The tool in a milling spindle is held by a stack of disc springs, 35.5 × 18.3 mm, whose force varies from batch to batch. This part sets it on each spindle as it is built.

It lies between a hard, flat seat, our datum, and the first disc, which touches it with its outer rim. The springs' far end stands at 241.5 mm, and the nominal stack should be 237.5 mm long there. Each millimetre of stack length changes the pull by 0.3 kN. The bore of the shaft is 37 mm and an 18 mm rod slides through the middle. Force is up to 9.1 kN, in grease. One per spindle, 600 a year.

The two lengths leave 4 mm, so that is the nominal thickness. The fitter measures the force and swaps the ring for another from a range of 2 to 10 mm. Against the nominal one, this takes 0.6 kN off or adds 1.8 kN.

The rest is a plain flat ring. Its outside is 36.6 mm, 0.2 mm clear of the shaft all round, so that even after the 0.2 mm edge chamfer the disc's 35.5 mm rim lies fully on it. The 18.3 mm bore clears the rod, which is guided elsewhere.

The disc bears on a narrow line and shifts a little at each tool change, which would dig into soft steel. So the ring is 100Cr6, turned, hardened to 58 HRC and ground flat on both faces. Having no front or back, it cannot be fitted wrongly.

The model, in CadQuery:

```python
"""Spring shim. Z runs rearward from the spindle's nose face, so the seat lies at SHIM_Z, 137.7 mm."""

import cadquery as cq

EDGE = 0.5
SHAFT_END_Z = 409
SPRING_BORE = 18.3
STACK_L = 237.5  # with no tool; 259.2 free
SHIM_L = 4  # chosen from 2 to 10 to set the pull, 0.3 kN a millimetre; stroke and knock-out stay as they are
BAR_NUT_L = 14.8
SPRING_ROOM_D = 37
GUIDE_L = 15
BAR_NUT_Z = SHAFT_END_Z - BAR_NUT_L
STACK_Z = BAR_NUT_Z - GUIDE_L - STACK_L
SHIM_Z = STACK_Z - SHIM_L

WASHER_D = SPRING_ROOM_D - 0.4

shim = (
    cq.Workplane("XY", origin=(0, 0, SHIM_Z))
    .circle(WASHER_D / 2)
    .circle(SPRING_BORE / 2)
    .extrude(SHIM_L)
    .edges("%CIRCLE")
    .edges(cq.selectors.RadiusNthSelector(-1))
    .chamfer(0.2)
    .edges("%CIRCLE")
    .edges(cq.selectors.RadiusNthSelector(0))
    .chamfer(EDGE)
)

result = shim
```
